Two impellers share a 32 mm shaft, and this part keeps them apart. It sits between two steel rings, 45 mm outside and 32.1 mm bore, whose facing sides must be exactly 52 mm apart. The screw in the shaft end squeezes the whole row with up to 28 kN.

A dry-running shaft seal for a 40 mm diameter, with two PTFE lips, rubs on it between 17.5 and 24.5 mm from the front end and holds up to 0.57 bar between the stages. The seal is already in its casing when that is pushed on from the front, so the lips have to ride up onto the part unharmed. Speed is 2,900 rpm, without oil and with some dust in the air. We build 3,000 machines a year, one in each.

The seal decides the surface. Its lips rub dry at π x 0.040 x 48.3 = 6.1 m/s, so the part is C45 steel, with the skin hardened and the Ø40 land ground. It is turned from tube, which saves drilling out the 32.02 mm bore.

Each end has a 4 mm long cone from Ø36.8 up to Ø40, so the PTFE lips open gradually as the casing slides on. Both ends are alike, so it cannot be fitted the wrong way round. That leaves 44 mm of straight land, and the seal runs well inside it.

The ends are the weakest section: between Ø36.8 and the bore there is 258 mm², and 28 kN gives about 108 MPa, well below the steel's yield. The length is 52 mm, which sets the impellers' spacing directly.

The model, in build123d:

```python
"""Spacer sleeve."""

from build123d import *

FRONT_JOINT = 30
REAR_JOINT = 124
IMPELLER_W = 42
HUB_BORE = 32
SEAL_LAND = 40
REAR_LAND = 29.95
SEAL_LEAD = 4
SEAL_NOSE = {SEAL_LAND: 36.8, REAR_LAND: 27.3}  # where the lead-in for a lip begins
SLEEVE_BORE, SLEEVE_L = HUB_BORE + 0.02, REAR_JOINT - FRONT_JOINT - IMPELLER_W


def outline(points):
    with BuildSketch() as sketch:
        corners = [p[:2] for p in points]
        area = sum(a[0] * b[1] - a[1] * b[0] for a, b in zip(corners, corners[1:] + corners[:1]))
        Polygon(*(corners if area > 0 else corners[::-1]), align=None)
        for u, v, radius in (p for p in points if len(p) == 3):
            fillet(sketch.vertices().sort_by_distance((u, v, 0))[0], radius)
    return sketch.sketch


def revolved(points):
    with BuildPart() as body:
        with BuildSketch(Plane.XZ):
            add(outline(points))
        revolve(axis=Axis.Z)
    return body.part


bore, nose, land = SLEEVE_BORE / 2, SEAL_NOSE[SEAL_LAND] / 2, SEAL_LAND / 2

result = revolved([(bore, 0), (nose, 0), (land, SEAL_LEAD), (land, SLEEVE_L - SEAL_LEAD), (nose, SLEEVE_L), (bore, SLEEVE_L)])
```
